- One of two upright walls of a grapple's body. It ties the pivots of the two shells together.
- Datum: midway between the pivots, x along, y up.
- Pivot bosses of 105 mm diameter at (±358, 0), each pushed outward with 340 kN.
- Top plate: underside at y = 265. Belly plate: upper face at y = −132, bent down 35 degrees at x = ±213 and ending at (±286, −183).
- A 140 mm tube on each shell swings past, 110 mm clear of the pivot axis, from 64 degrees below level to 2 above.
- A 60 mm pin must pass through at (262.5, 76).
- A fitter's hand must reach hose joints behind (0, 180).
- Cover screws M16 at (±179, 209) and (±132, 83).
- Dirt and blows outdoors. 300 a year.

The thickness follows from the pivots. Beyond the boss's seat the wall keeps 19 mm, inside a 72 mm radius that stays 38 mm clear of the swinging tube. Wall and boss together resist tearing out with 340,000 / (2 × 34 × 40) = 125 MPa in shear, so I use 40 mm S355 plate, which also welds well all round.

Between the pivots there is steel to spare. The hand hole, 95 mm high and 170 to 240 mm wide, leaves 302 mm of height, and the pull there averages 28 MPa. The pin's hole is 63 mm, enough for a painted edge.

The outline is plasma-cut, with its lower edge following the bent belly plate. A plasma edge is too rough for the bosses, so their seats are cut small and milled to 105.3 mm. The cover's threads are tapped last.

The model, in CadQuery:

```python
"""Side wall."""

import math
import cadquery as cq

SWING = 66
CLOSED = 67  # a closed blade leans so far from upright
PIVOT = 358
LINK_ARM = 122
ROD_ANGLE = 142.5
M16 = (16, 2, 14)
LEAD_IN = 1
WELD_GAP = 0.15
WALL_T = 40
WALL_PIVOT_R, WALL_KNEE, WALL_NECK = 72, (380, 62, 42), (349, 217)
HAND_HOLE, HAND_HOLE_R = [(85, 135), (120, 230)], 25
PIN_WAY_D = 63
BOSS_D = 105
BELLY_TOP = -132
BELLY_T = 15
BELLY_KNEE, BELLY_LIP, BELLY_ANGLE, BELLY_BEND_R = 213, 89, 35, 45
TOP_Z = 265
COVER_SCREWS = [(side * x, y) for side in (1, -1) for x, y in ((179, 209), (132, 83))]


def polar(radius, angle, centre=(0, 0)):
    return (centre[0] + radius * math.cos(math.radians(angle)), centre[1] + radius * math.sin(math.radians(angle)))


def heading(a, b):
    return math.degrees(math.atan2(b[1] - a[1], b[0] - a[0]))


def on_rod_shell(opening):
    return polar(LINK_ARM, ROD_ANGLE - CLOSED + opening, (PIVOT, 0))


PIN_WAY = on_rod_shell(SWING)


def touch_angle(a, b):
    """The angle at which a line from a to b, on their right, touches both circles; radius 0 is a corner."""
    return heading(a, b) - 90 - math.degrees(math.asin((b[2] - a[2]) / math.dist(a[:2], b[:2])))


def both_sides(corners):
    """Corners of the right half, followed by their mirror images."""
    return [*corners, *((-x, y) for x, y in reversed(corners))]


def setback(angle, outside_radius):
    return outside_radius * math.tan(math.radians(angle / 2))


BELLY_OUTSIDE_R = BELLY_BEND_R + BELLY_T
BELLY_SETBACK = setback(BELLY_ANGLE, BELLY_OUTSIDE_R)
BELLY_EDGE = polar(BELLY_LIP, -BELLY_ANGLE, (BELLY_KNEE, BELLY_TOP))
BORE_D = BOSS_D + 2 * WELD_GAP

# Right half of the outline, anticlockwise from the middle of the belly
bend = (BELLY_KNEE - BELLY_SETBACK, BELLY_TOP - BELLY_OUTSIDE_R)
pivot = (PIVOT, 0, WALL_PIVOT_R)
lower = touch_angle((*BELLY_EDGE, 0), pivot)
middle = touch_angle(pivot, WALL_KNEE)
upper = touch_angle(WALL_KNEE, (*WALL_NECK, 0))

half = (
    cq.Workplane("XY")
    .moveTo(0, BELLY_TOP)
    .lineTo(bend[0], BELLY_TOP)
    .threePointArc(polar(BELLY_OUTSIDE_R, 90 - BELLY_ANGLE / 2, bend), polar(BELLY_OUTSIDE_R, 90 - BELLY_ANGLE, bend))
    .lineTo(*BELLY_EDGE)
    .lineTo(*polar(WALL_PIVOT_R, lower, pivot))
    .threePointArc(polar(WALL_PIVOT_R, (lower + middle) / 2, pivot), polar(WALL_PIVOT_R, middle, pivot))
    .lineTo(*polar(WALL_KNEE[2], middle, WALL_KNEE))
    .threePointArc(polar(WALL_KNEE[2], (middle + upper) / 2, WALL_KNEE), polar(WALL_KNEE[2], upper, WALL_KNEE))
    .lineTo(*WALL_NECK)
    .lineTo(WALL_NECK[0], TOP_Z)
    .lineTo(0, TOP_Z)
    .close()
    .extrude(WALL_T)
)

hand_hole = (
    cq.Workplane("XY")
    .polyline(both_sides(HAND_HOLE))
    .close()
    .extrude(WALL_T)
    .edges("|Z")
    .fillet(HAND_HOLE_R)
)

wall = half.union(half.mirror("YZ")).cut(hand_hole)

# Bores for the bosses, chamfered at both ends
wall = (
    wall.faces(">Z")
    .workplane(origin=(0, 0, WALL_T))
    .pushPoints([(-PIVOT, 0), (PIVOT, 0)])
    .hole(BORE_D)
    .edges("%CIRCLE")
    .filter(lambda e: abs(e.radius() - BORE_D / 2) < 0.001)
    .chamfer(LEAD_IN)
)

# Way for the pin, and the tapped holes for the cover
wall = (
    wall.faces(">Z")
    .workplane(origin=(0, 0, WALL_T))
    .pushPoints([PIN_WAY])
    .hole(PIN_WAY_D)
    .faces(">Z")
    .workplane(origin=(0, 0, WALL_T))
    .pushPoints(COVER_SCREWS)
    .hole(M16[0])
)

result = wall
```
